- Ends the sounding length of seven lute strings at the head and sets their spacing.
- Datum: the end of the neck's facing, on its centre line. Open strings must sound from exactly here.
- It stands in a gap 4.1 mm long between facing and head. The gap's floor is 4.5 mm below the facing's top, and the neck is 27.9 mm wide.
- Steel strings of 0.18 to 0.45 mm lie at x = -10.4, -8.45, -6.5, 0, 1.95, 8.45 and 10.4 mm.
- From the datum they rise toward the bridge at 0.3° to the facing. Toward the head they drop by 9° or more.
- The first fret is 39 mm away and 0.5 mm high. Open strings must clear it by at least 1 mm.
- Each string pulls up to 50 N.
- 300 a year.

The strings must sound from the front edge, so top and notches fall 6 degrees toward the head. That is less than the strings' own 9 degrees, so they still lie down in the notches. They already fall 0.3 degrees on their way from the bridge, so they bend by 6 - 0.3 = 5.7 degrees over the front edge and press firmly on it.

The front is 6.6 mm high, 2.1 mm above the facing, and the notches are 0.8 mm deep. Their floor is thus 1.3 mm above the facing. At the first fret the strings have risen another 0.2 mm, and the thinnest rides 0.1 mm above the floor of its vee. That leaves 1.3 + 0.2 + 0.1 - 0.5 = 1.1 mm over the fret, where 1 mm is needed. A front only 6 mm high would leave 0.5 mm and miss the need by 0.5 mm.

The notches are 60 degree vees, which centre every gauge; even the 0.45 mm string sits below the crest. The nut is maple, hard enough for steel strings, routed from plain strip and notched. At 4 mm thick it has 0.1 mm of play in its gap for glue.

CAD program (CadQuery, mm):

```python
"""Nut."""

from math import radians, tan
import cadquery as cq

BOARD_T = 4.5
NECK_W = 31
NUT_SCALE = 0.9
NUT_T, NUT_RISE, NUT_FALL = 4, 2.1, 6  # top and notches fall toward the head, in degrees
STRING_X = [-16, -13, -10, 0, 3, 13, 16]
NUT_SPREAD = 0.65  # the strings close up from the tailpiece toward the nut
NOTCH = 0.8  # depth of the 60 degree vee notches

NUT_L, NUT_H = NECK_W * NUT_SCALE, BOARD_T + NUT_RISE
NUT_DROP = NUT_T * tan(radians(NUT_FALL))
NUT_X = [x * NUT_SPREAD for x in STRING_X]

corners = [(0, 0), (0, NUT_H), (NUT_T, NUT_H - NUT_DROP), (NUT_T, 0)]

# A strip, crest down, with a vee notch for each string along the crest's y.
strip = (
    cq.Workplane("YZ")
    .polyline([(y, -z) for y, z in corners])
    .close()
    .extrude(NUT_L / 2, both=True)
)

# Square to the sloping crest, local x pointing up into the strip
crest = cq.Plane(
    origin=(0, 0, -NUT_H),
    xDir=(0, -NUT_DROP, NUT_T),
    normal=(0, NUT_T, NUT_DROP),
)
notches = (
    cq.Workplane(crest)
    .pushPoints([(0, x) for x in NUT_X])
    .polygon(3, 2 * NOTCH)
    .extrude(NUT_L, both=True)
)

result = strip.cut(notches)
```
